- Needed: 150 a year of a spring that locks a prosthetic elbow against bending, without power.
- Datum: middle of the elbow axle, y toward the spring's side.
- A fixed hub, 20 mm across, lies from y 20 to 18.2. A drum of the same diameter on the turning axle begins at y 18.1 and is free down to y 9.
- Radial room round hub and drum: 15 mm from the axis, and more toward the cam beyond the hub. Only 13 mm are free ahead of the axle from y 20 to 17.2, and below it from y 20 to 19, where the jaws of the anchor stand.
- The hub can anchor one end directly below the axle, in a channel 3 mm wide between the jaws. It turns down at a mean radius of 4.2 mm, and so ends 4.2 mm behind the axle.
- A release cam turns about a line 18.8 mm ahead of the axle and 4.5 mm below it. It must be able to pull the other end off the drum.
- Load: 18 N m, from a 5 kg load with the arm upside down. Hub and drum are hardened, ground and lightly greased; count on a friction of 0.07.

A coil that tightens on the drum multiplies its own grip, so a light spring can hold 18 N m. Flat wire 0.6 mm wide gives 14 turns in the length available, at a pitch of 0.66 mm. About 11.7 of them lie on the drum. Friction acts at the drum's 10 mm, but the pull runs in the middle of the wire, at 11.4 mm, so they multiply the grip by e^(2π × 0.07 × 11.7 × 10 / 11.4) = 91.

The wire is 2.8 mm deep. Wound 0.28 mm tighter than the drum, it grips with about 0.24 N m, which holds 22 N m. The bore is ground after hardening to within 0.02 mm; at its widest, 20 N m remain. Twelve turns of wire 0.7 mm wide, wound to the same grip, would have only 10.1 on the drum. They would multiply the grip by 49 and slip at 11 N m with the widest bore, 7 N m short of the load. A thirteenth would bring the leg to y 9.4, where the cam's lobe for the lock's other spring, which reaches to y 9.55, would keep this one off the drum. The full load pulls 18 / 0.0114 = 1.6 kN, or 940 MPa on 2.8 × 0.6 mm. Bent open over the drum by 0.28 mm, the wire bears another 310 MPa at its bore. The sum of 1,250 MPa calls for spring steel hardened to 50 HRC, which yields at about 1,500 MPa.

One end bends outward as a tang for the hub; the turns on the hub take part of the pull before it. The other leaves the drum as a straight 21 mm leg, which passes 2.9 mm from the cam's axis so that a lobe can lift it.

The part in CadQuery (millimetres):

```python
"""Flexion spring. Holds against bending. It grips with 0.24 N m, and its 11.7 turns on the drum hold 20 N m with the widest bore and a friction of 0.07; the forearm and 5 kg, upside down, ask 18.
Drawn as it sits on hub and drum. Free, its bore is smaller by the 0.28 that it is wound tighter, and its leg stands 63 degrees further round.
x points backward, so the cam's axis lies at x -18.8; LOCK_MOTOR and LEG_NORMALS count x forward."""

import math
import cadquery as cq

YOKE_HALF = 20
DRUM_D = 20
WRAPS = {1: (1.8, 14, 0.14, 14.5, 10), -1: (0.6, 14, 0.28, 18.2, 6)}  # 1 is the lock's other spring, -1 this one: the wire's width and whole turns; then, not used here, how much tighter than the drum it is wound, where the hub ends, and the length of a bush in the hub
WRAP_DEPTH, WRAP_GAP, WRAP_FROM, WRAP_LEG, WRAP_BEND, WRAP_TANG, LEG_GAP = 2.8, 0.06, -90, 21, 4.2, 3, 2.9  # the legs pass the cam's axis at that gap
LOCK_MOTOR = (18.8, -4.5)


def sin(degrees):
    return math.sin(math.radians(degrees))


def cos(degrees):
    return math.cos(math.radians(degrees))


def polar(length, degrees):
    """A step in the side plane, turned from +x toward +z."""
    return cq.Vector(length * cos(degrees), 0, length * sin(degrees))


Y = cq.Vector(0, 1, 0)
WRAP_R = (DRUM_D + WRAP_DEPTH) / 2
LOCK_WAY, LEG_SPREAD = math.degrees(math.atan2(LOCK_MOTOR[1], LOCK_MOTOR[0])), math.degrees(math.acos((DRUM_D / 2 - LEG_GAP) / math.hypot(*LOCK_MOTOR)))
LEG_NORMALS = {s: round(LOCK_WAY + s * LEG_SPREAD) for s in WRAPS}  # where each leg leaves the drum, and the way that it is lifted
WRAP_ANGLES = {s: 360 * WRAPS[s][1] + (WRAP_FROM - 90 - s * (LEG_NORMALS[s] - 90)) % 360 for s in WRAPS}
WRAP_STARTS = {s: YOKE_HALF - (WRAPS[s][0] + WRAP_GAP) / 2 for s in WRAPS}
TANG_CENTRE = polar(WRAP_R + WRAP_BEND, WRAP_FROM)


def wire_section(at, outward, width):
    return cq.Workplane(cq.Plane(at, polar(1, outward), polar(1, outward + 90))).rect(WRAP_DEPTH, width)


s = -1

width, angle = WRAPS[s][0], WRAP_ANGLES[s]
pitch, end = width + WRAP_GAP, WRAP_FROM - angle

inner, outer = WRAP_BEND - WRAP_DEPTH / 2, WRAP_BEND + WRAP_DEPTH / 2
spring = (
    cq.Workplane("XZ", origin=TANG_CENTRE + Y * WRAP_STARTS[s])
    .moveTo(inner, -WRAP_TANG)
    .lineTo(inner, 0)
    .threePointArc((inner * cos(45), inner * sin(45)), (0, inner))
    .lineTo(0, outer)
    .threePointArc((outer * cos(45), outer * sin(45)), (outer, 0))
    .lineTo(outer, -WRAP_TANG)
    .close()
    .extrude(width / 2, both=True)
)

for k, done in enumerate(range(0, angle, 360)):
    centre = Y * (WRAP_STARTS[s] - k * pitch)
    coil = cq.Wire.makeHelix(pitch, pitch * min(360, angle - done) / 360, WRAP_R, lefthand=True).moved(
        cq.Location(cq.Plane(centre, polar(1, WRAP_FROM), Y * -1))
    )
    turn = wire_section(centre + polar(WRAP_R, WRAP_FROM), WRAP_FROM, width).sweep(cq.Workplane(obj=coil), isFrenet=True)
    spring = spring.union(turn)

leg_start = polar(WRAP_R, end) + Y * (WRAP_STARTS[s] - pitch * angle / 360)
spring = spring.union(wire_section(leg_start, end, width).extrude(-WRAP_LEG))

result = spring
```
